This wall closes one side of an outdoor drone dock and carries a swinging cover. Datum: outer face, mid-length, ground. Millimetres.

- Closes the box from 60 to 350 up and ±275 along.
- Two hinge seats, at ±220 along, 139 up: four M5 on 45 x 38 and two 4 mm pegs at ±18. One of them can get 103 N m.
- ST4.2 screws join it to: the floor, 19 inboard, at −110, 0 and 110; the deck, 11 inboard at ±262 and 24 inboard at 0; the end panels, 16 inboard, 123, 208 and 293 up; a bulkhead at 141 along, 110 and 300 up; an actuator recess at −48 and 80 along, 90 and 310 up.
- Actuator opening: −32 to 64 along, 100 to 334 up.
- Cable hole, 20 across, at −85 along, 96 up.
- The same part serves both sides, turned half round. 8,000 a year.

Neighbours screw on from below, above, front and rear, so the wall becomes a pan with a 32 mm flange on every edge. The flanges also stiffen it. Laser and press brake make it from one blank.

The hinges decide the steel. 103 N m over screw rows 38 mm apart is 2.7 kN, or 1.4 kN a screw, pulling on a flat sheet. I take 2 mm S355, with holes for self-clinching M5 nuts, and 4.1 mm holes for the pegs that set each hinge.

The flanges stop 6 mm short of each corner, so that the bends don't run into each other. The inside bend radius is 3 mm. The actuator opening has 5 mm corners.

Turned half round, the bulkhead holes would land on the wrong end. A second pair at −141 along solves that, and the unused pair gets plugs. Powder coat protects it outdoors. At 0.08 mm a side it would narrow the peg holes from 4.1 to 3.94 mm, too tight for a 4 mm peg, so these are plugged while it is coated. The M5 nuts are pressed in before, on bare steel, and their threads masked.

CAD program (build123d, mm):

```python
"""Side wall. A pan with four flanges, drawn as the right one; of S355, since the hinges bear on it.

x counts from the dock's middle, so the outer face is at x = 276; y runs along the wall from mid-length, z up from the ground.
"""

import math
from build123d import *

CUT = Mode.SUBTRACT


def four(a, b, about=(0, 0)):
    """The corners of a rectangle, a and b to each side of its middle."""
    return [(about[0] + i * a, about[1] + j * b) for j in (-1, 1) for i in (-1, 1)]


PILOT = {2.2: 1.7, 2.9: 2.3, 4.2: 3.3}  # for thread-forming screws
CLEAR = {1.6: 1.8, 2: 2.2, 2.2: 2.5, 2.9: 3.2, 3: 3.4, 4: 4.5, 4.2: 4.6, 5: 5.5, 6: 6.6}
CLINCH = {4: (5.4, 7.9, 2), 5: (6.4, 8.7, 2), 6: (8.7, 11, 4)}  # self-clinching nuts: hole, body, height
SHEET = 2
FOOT_HIGH = 58
FLOOR_Z = FOOT_HIGH + SHEET
WALL_X, WALL_Y, WALL_TOP, WALL_FLANGE = 276, 275, 350, 32
WALL_SCREWS = [(257, y) for y in (-110, 0, 110)]
WELL_Y = (-32, 64)
WELL_SCREWS = [(y, z) for y in (WELL_Y[0] - 16, WELL_Y[1] + 16) for z in (90, 310)]
HARNESS_OUT = -85
GROMMET_HOLE = 20
BULKHEAD_Y = 125
BULKHEAD_SCREWS = [(BULKHEAD_Y + 16, z) for z in (110, 300)]
SPARE_HOLES = [(-y, z) for y, z in BULKHEAD_SCREWS]  # both side walls are alike; the pair that isn't used is plugged
PANEL_SCREWS = [(x, z) for x in (-260, 260) for z in (123, 208, 293)]
DECK_SCREWS = four(265, 262)
PAD_END_SCREWS = [(-252, 0), (252, 0)]
HINGE_Z = 96
HINGE_Y = 220
PEG_HOLE = 4.1
HINGE_BASE_SCREWS, HINGE_PEGS = four(22.5, 19, (0, 43)), [(-18, 43), (18, 43)]  # along the axis and above it


def level(z):
    return Plane.XY.offset(z)


def front(y):
    """Sketch plane with x and z as its axes; it looks toward -y."""
    return Plane.XZ.offset(-y)


def side(x):
    """Sketch plane with y and z as its axes; it looks toward +x."""
    return Plane.YZ.offset(x)


def outline(points, on=Plane.XY, r=0):
    """A polygon. A point's third number, or else r, rounds that corner."""
    with BuildSketch(on) as sketch:
        Polygon(*[p[:2] for p in points], align=None)
        for p in points:
            if radius := p[2] if len(p) > 2 else r:
                fillet(sketch.vertices().sort_by_distance((p[0], p[1], 0))[0], radius)
    return sketch.sketch


def discs(d, at=((0, 0),), on=Plane.XY):
    with BuildSketch(on) as sketch:
        with Locations(*at):
            Circle(d / 2)
    return sketch.sketch


def beside(points, gap, closed=False):
    """The line that runs gap to the left of these points, with its corner radii changed to suit."""
    out, count = [], len(points)
    for k, p in enumerate(points):
        here = Vector(*p[:2])
        a = (here - Vector(*points[k - 1][:2])).normalized() if k or closed else None
        b = (Vector(*points[(k + 1) % count][:2]) - here).normalized() if k < count - 1 or closed else a
        a = b if a is None else a
        q = here + Vector(-a.Y - b.Y, a.X + b.X) * (gap / (1 + a.dot(b)))
        out.append((q.X, q.Y, *(max(r - math.copysign(1, a.cross(b).Z) * gap, 0.3) for r in p[2:])))
    return out


def strip(points, t, on=Plane.XY, r=None):
    """Section of a sheet of thickness t, bent to an inside radius of r, or else t. It lies to the left of the points."""
    middle = [(*p, (r or t) + t / 2) if 0 < k < len(points) - 1 else p for k, p in enumerate(beside(points, t / 2))]
    return outline(beside(middle, -t / 2) + beside(middle, t / 2)[::-1], on)


def holes(d, at, on, depth):
    extrude(discs(d, at, on), depth, mode=CUT)


def shifted(points, by):
    return [(p[0] + by[0], p[1] + by[1], *p[2:]) for p in points]


def at_hinges(points):
    """Points about a hinge's axis, for both hinges of a cover, as y and z."""
    return [p for s in (-1, 1) for p in shifted(points, (s * HINGE_Y, HINGE_Z))]


inner, relief, r, outside = WALL_X - WALL_FLANGE, 3 * SHEET, 1.5 * SHEET, side(WALL_X)
with BuildPart() as wall:
    extrude(strip([(inner, FLOOR_Z), (WALL_X, FLOOR_Z), (WALL_X, WALL_TOP), (inner, WALL_TOP)], SHEET, front(WALL_Y - relief), r), 2 * (WALL_Y - relief))
    extrude(strip([(inner, -WALL_Y), (WALL_X, -WALL_Y), (WALL_X, WALL_Y), (inner, WALL_Y)], SHEET, level(FLOOR_Z + relief), r), WALL_TOP - FLOOR_Z - 2 * relief)
    extrude(outline([(WELL_Y[0], 100), (WELL_Y[1], 100), (WELL_Y[1], 334), (WELL_Y[0], 334)], outside, 5), -SHEET, mode=CUT)
    holes(CLEAR[4.2], WELL_SCREWS + BULKHEAD_SCREWS + SPARE_HOLES, outside, -SHEET)
    holes(CLINCH[5][0], at_hinges(HINGE_BASE_SCREWS), outside, -SHEET)
    holes(PEG_HOLE, at_hinges(HINGE_PEGS), outside, -SHEET)
    holes(GROMMET_HOLE, [(HARNESS_OUT, HINGE_Z)], outside, -SHEET)
    holes(PILOT[4.2], WALL_SCREWS, level(FLOOR_Z), SHEET)
    holes(PILOT[4.2], [p for p in DECK_SCREWS + PAD_END_SCREWS if p[0] > 0], level(WALL_TOP), -SHEET)
    holes(PILOT[4.2], [p for p in PANEL_SCREWS if p[0] > 0], front(WALL_Y), 2 * WALL_Y)

result = wall.part
```
